A 10 t generator set is craned off its lorry by four points on its skid. Design the lifting point; 400 are needed a year.

- It is fixed to a rail, a channel that is open outward. From the rail's outer edge the web lies 93.65 mm in. The inside runs from 6.35 to 203.65 mm above the ground, with inside bends of 12 mm radius.
- The crane's shackle is fitted from outside, beside the wall, which is flush with the rail's outer edge.
- Two of the four points may take the whole weight: up to 52 kN upward on one.
- A door swings over it with its lower edge 215 mm above the ground.
- The rails measure 2,080 mm over their outer edges, and the set may be 2,450 mm wide on the road.
- It stays outdoors in salt air.

One flat plate does this job, so it is laser cut with its eye, from 15.88 mm S355, and welded in across the rail.

Its inner part fills the channel and can be welded to the web and both flanges. The two corners at the web are clipped by 14 mm to pass the 12 mm bends.

The eye is 57 mm across and centred 40 mm outside the rail's outer edge, 145 mm above the ground. Centred on the edge itself, half of it would stand outside the wall, where a shackle's pin can enter. That is not enough to lift by: an upward pull draws the pin to the top of the eye, there in the plane of the wall, and the 22 mm legs of a 6.5 t shackle would need 11 mm of the room that rail and door take up. At 40 mm the legs pass both with 40 − 11 = 29 mm to spare. The rim's top edge runs level back to the rail. A rim of 58 mm radius leaves 29.5 mm above the eye: 52,000 / (2 × 29.5 × 15.88) = 56 MPa in shear. At the rail's edge the plate is 197 mm high, and the 40 mm arm bends it with 52,000 × 40 / (15.88 × 197² / 6) = 20 MPa. About the rail's web the pull turns with 52 × 0.134 = 7.0 kNm, where an eye on the edge would make 52 × 0.094 = 4.9 kNm; the rail's designer is asked to hold that twist.

The rim's top is at 203 mm, 12 mm below the door. It stands out 40 + 58 = 98 mm, which makes 2,276 mm over both sides, inside the road limit. Below the eye a straight flank runs back to the rail's lower flange.

Bare S355 would rust in salt air, so the plate is painted together with the skid once it is welded in, and the eye is touched up where a shackle has scraped it.

The model, in build123d:

```python
"""Lifting lug."""

import math
from build123d import *

PLATE = 6.35
SLAB = 15.88
CUT = Mode.SUBTRACT
SKID_H = 210
RAIL_W, RAIL_BEND = 100, 12
LUG_OUT, LUG_Z, LUG_R, LUG_EYE = 40, 145, 58, 57  # so far out, a shackle's legs pass rail and door


def outline(corners):
    """A sketch through corners (u, v), or (u, v, radius) where rounded."""
    with BuildSketch() as shape:
        Polygon(*[c[:2] for c in corners], align=None)
        for u, v, *radius in corners:
            if radius:
                fillet(shape.vertices().sort_by_distance((u, v, 0))[0], radius[0])
    return shape.sketch


def rail_filler(front):
    """The room inside a rail, with its corners clipped to pass the bends."""
    back, top, clip = RAIL_W - PLATE, SKID_H - PLATE, RAIL_BEND + 2
    return outline([(front, PLATE), (back - clip, PLATE), (back, PLATE + clip), (back, top - clip), (back - clip, top), (front, top)])


lean = math.asin(LUG_R / math.hypot(LUG_OUT, LUG_Z - PLATE)) + math.atan2(LUG_OUT, LUG_Z - PLATE)
with BuildPart() as lug:
    with BuildSketch(Plane.YZ):
        add(rail_filler(0))
        add(outline([(0, PLATE), (0, LUG_Z + LUG_R), (-LUG_OUT, LUG_Z + LUG_R), (-LUG_OUT - LUG_R * math.cos(lean), LUG_Z - LUG_R * math.sin(lean))]))
        with Locations((-LUG_OUT, LUG_Z)):
            Circle(LUG_R)
            Circle(LUG_EYE / 2, mode=CUT)
    extrude(amount=SLAB / 2, both=True)

result = lug.part
```
